A pipette's ejector arm has to come off its push rod by hand, at a pull of about 16 N, and go into steam at 121 °C; this part stays on the arm and makes that connection. The arm ends in an upright channel of 0.5 mm stainless sheet, 3.4 mm wide and 3.3 mm deep, with a 1.2 mm hole 2 mm below its end, and from that end as datum the 2.5 mm rod stands with its point at 1 mm, tapering from 1.3 mm over 1.5 mm, and has a neck 2 mm across from 17 to 18.2 mm with a 45° flank below it. The rod pushes down with 20 N, and the joint hides in a hollow with 2.5 mm of room behind the rod's axis, 5 mm to each side and 29 mm above the datum; yearly need: 50,000.

Steam and a snap that is used again and again call for PVDF, which bears 121 °C and is tough. The collar is moulded over the arm's end. Plastic fills the channel and its 1.2 mm hole, and that plug takes the pull: 16 N on two shear faces of 1.1 mm² is 7 MPa.

The push takes another path. The rod's point sits in a matching cone 1 mm above the arm's end, so the 20 N goes straight down into the sheet, and the barbs stay unloaded.

Above the cone a 1 mm slit, 12 mm deep, divides the collar into two jaws. Each has a straight barb, and the two stand 2.1 mm apart, so that they catch the 2.5 mm rod by 0.2 mm a side. Their undersides slope at 45° like the rod's flank and ride out over it. The barbs lie 9 mm above the slit's root, which keeps the strain near 1%.

With a barb on one jaw only and the other smooth, the arm comes off at 8 N or less, half the pull it needs. So both jaws have the same barb, mirrored, each with its edge 1.05 mm from the rod's axis.

The mouth opens to 4 mm and finds the rod's 1.3 mm point from 1.3 mm aside. Outside, the collar is an oval of 6.8 × 4.8 mm, narrow toward the back where the room is tight.

The part in FreeCAD (millimetres):

```python
"""Arm collar. Moulded over the arm's upper end. Its two long jaws snap onto the ejector rod, and pull off with about 16 N; that takes a barb on each.

The collar is built upright on the rod's axis, with z = 0 at its foot, 4.5 below the arm's end.
The constants place rod, arm and collar in the pipette, where the arm's end is at z = 5; NECK_Z counts from the rod's point."""

import FreeCAD as App
import Part
from FreeCAD import Vector

ROD_D = 2.5
EJECT_X = -16.5
EJECT_ROD_Z = 6
EJECT_END_D = 1.3
EJECT_POINT_L = 1.5
NECK_Z = 16
SHEET, ARM_TOP_Z, SHANK_R = 0.5, 5, 1.7
CRANK_Z = -10.5
ARM_EDGE_X = -14.9  # the channel's edge, from the side
ARM_HOLE_D = 1.2
ARM_HOLE_Z = 3
JAW_Z, JAW_H, JAW_W, JAW_T, JAW_L, JAW_SLIT, JAW_MOUTH, BARB_GAP = 0.5, 24.5, 6.8, 4.8, 12, 1, 4, 2.1  # the arm's collar

X, Y, Z = Vector(1, 0, 0), Vector(0, 1, 0), Vector(0, 0, 1)


def slot(centre, along, across, length, width):
    """A face with two round ends; length is overall."""
    tip, end, side = along * (length / 2), along * ((length - width) / 2), across * (width / 2)
    return Part.Face(Part.Wire([
        Part.Arc(centre + end + side, centre + tip, centre + end - side).toShape(),
        Part.LineSegment(centre + end - side, centre - end - side).toShape(),
        Part.Arc(centre - end - side, centre - tip, centre - end + side).toShape(),
        Part.LineSegment(centre - end + side, centre + end + side).toShape(),
    ]))


def pressed_arm():
    """The arm's straight upper end: a U channel, open to +x."""
    r0, r1 = SHANK_R - SHEET, SHANK_R

    def at(x, y):
        return Vector(x, y, CRANK_Z)

    profile = Part.Wire([
        Part.Arc(at(EJECT_X, r1), at(EJECT_X - r1, 0), at(EJECT_X, -r1)).toShape(),
        Part.LineSegment(at(EJECT_X, -r1), at(ARM_EDGE_X, -r1)).toShape(),
        Part.LineSegment(at(ARM_EDGE_X, -r1), at(ARM_EDGE_X, -r0)).toShape(),
        Part.LineSegment(at(ARM_EDGE_X, -r0), at(EJECT_X, -r0)).toShape(),
        Part.Arc(at(EJECT_X, -r0), at(EJECT_X - r0, 0), at(EJECT_X, r0)).toShape(),
        Part.LineSegment(at(EJECT_X, r0), at(ARM_EDGE_X, r0)).toShape(),
        Part.LineSegment(at(ARM_EDGE_X, r0), at(ARM_EDGE_X, r1)).toShape(),
        Part.LineSegment(at(ARM_EDGE_X, r1), at(EJECT_X, r1)).toShape(),
    ])
    channel = Part.Face(profile).extrude(Z * (ARM_TOP_Z - CRANK_Z))
    hole = Part.makeCylinder(ARM_HOLE_D / 2, SHANK_R + 1, Vector(EJECT_X, 0, ARM_HOLE_Z), -X)  # keys the collar
    return channel.cut(hole)


def collar_socket():
    """The room for the ejector rod: a seat for its point, a funnel, and two straight barbs."""
    floor, r, barb = EJECT_ROD_Z - JAW_Z, (ROD_D + 0.08) / 2, BARB_GAP / 2
    slope, crest = 2 * EJECT_POINT_L / (ROD_D - EJECT_END_D), floor + NECK_Z + 0.05
    seat_h = slope * (r - EJECT_END_D / 2)
    seat = Part.makeCone(EJECT_END_D / 2, r, seat_h, Vector(0, 0, floor))
    bore = Part.makeCylinder(r, crest + 1 - floor - seat_h, Vector(0, 0, floor + seat_h))
    funnel = Part.makeCone(r, JAW_MOUTH / 2, JAW_H - crest - 1, Vector(0, 0, crest + 1))
    socket = seat.multiFuse([bore, funnel])
    points = [(r, crest - r + barb), (r, crest + 1), (barb, crest + 0.4), (barb, crest), (r, crest - r + barb)]
    section = Part.Face(Part.makePolygon([Vector(-r, y, z) for y, z in points]))
    ledge = section.extrude(X * (2 * r))
    return socket.cut(ledge).cut(ledge.mirror(Vector(0, 0, 0), Y))  # a barb on each jaw


over_arm = True

collar = slot(Vector(0, 0, 0), Y, X, JAW_W, JAW_T).extrude(Z * JAW_H)
collar = collar.cut(collar_socket())
slit = slot(Vector(-JAW_T, 0, JAW_H), Z, Y, 2 * JAW_L, JAW_SLIT).extrude(X * (2 * JAW_T))
collar = collar.cut(slit)
if over_arm:
    collar = collar.cut(pressed_arm().translated(Vector(-EJECT_X, 0, -JAW_Z)))

result = collar.removeSplitter()
Part.show(result)
```
